The upper end of a fixed gear pin needs a seat in a servo's nylon cover, and the gear on that pin needs something to run up against.

Datum: the gear's top face, z = 0, on the pin's axis.

- Pin: hardened, 2.0 mm, ending at z = 1.05. Side load 90 N at the peak.
- Cover: a blind hole of 4.2 mm whose floor lies at z = 1.2. The nylon starts at z = 0.25.
- The gear has 12 teeth with a root circle of 2.9 mm. It needs about 0.1 mm of end play at this end.
- A second wheel turns beside it, its top face also at z = 0. Its rim comes within 1.53 mm of the pin's axis and must not be touched.
- 20,000 pieces a year, lightly greased.

On about 0.8 mm of nylon, the bare pin would press with 90 / (2 x 0.8) = 56 MPa. A bush of 4.2 mm halves that to 27 MPa. Brass is kind to the pin and to the gear's end face, and the part is simply turned, knurled and reamed from bar.

It is 1.1 mm long, so that from the hole's floor it ends 0.1 mm above the gear: the end play asked for.

The full diameter would hang over the neighbouring wheel. So the lowest 0.1 mm is a nose of 2.8 mm. At 1.4 mm radius it stays clear of the wheel's rim at 1.53 mm, and it bears on the gear inside the tooth roots. The rest of the bush passes 0.2 mm above the wheel.

The bore is 2.005 mm, a close push fit, with a small chamfer to find the pin. The outside is 0.03 mm over the hole, and its upper edge is chamfered for pressing in.

CAD program (CadQuery, mm):

```python
"""Rear bush. Its z = 0 is the end face of the nose, 0.1 mm above the gear's top face."""

import cadquery as cq

pin_d = 2
snug_play = 0.005
snug_bore = pin_d + snug_play
bore_edge = 0.1
bush_d = 4.2
bush_edge = 0.15
rear_bush_len = 1.1
bush_nose_d, bush_nose_h = 2.8, 0.1  # the nose bears on the pin's own gear only, clear of the wheel beside it
bush_press = 0.03  # the bushes are knurled, and drawn plain

outside = bush_d + bush_press
bore = snug_bore
overall = rear_bush_len
nose_h = bush_nose_h

result = (
    cq.Workplane("XY")
    .workplane(offset=nose_h)
    .circle(outside / 2)
    .extrude(overall - nose_h)
    .faces(">Z")
    .edges()
    .chamfer(bush_edge)
    .faces("<Z")
    .workplane()
    .circle(bush_nose_d / 2)
    .extrude(nose_h)
    .faces("<Z")
    .workplane()
    .hole(bore)
    .faces("<Z")
    .edges(cq.selectors.RadiusNthSelector(0))
    .chamfer(bore_edge)
)
```
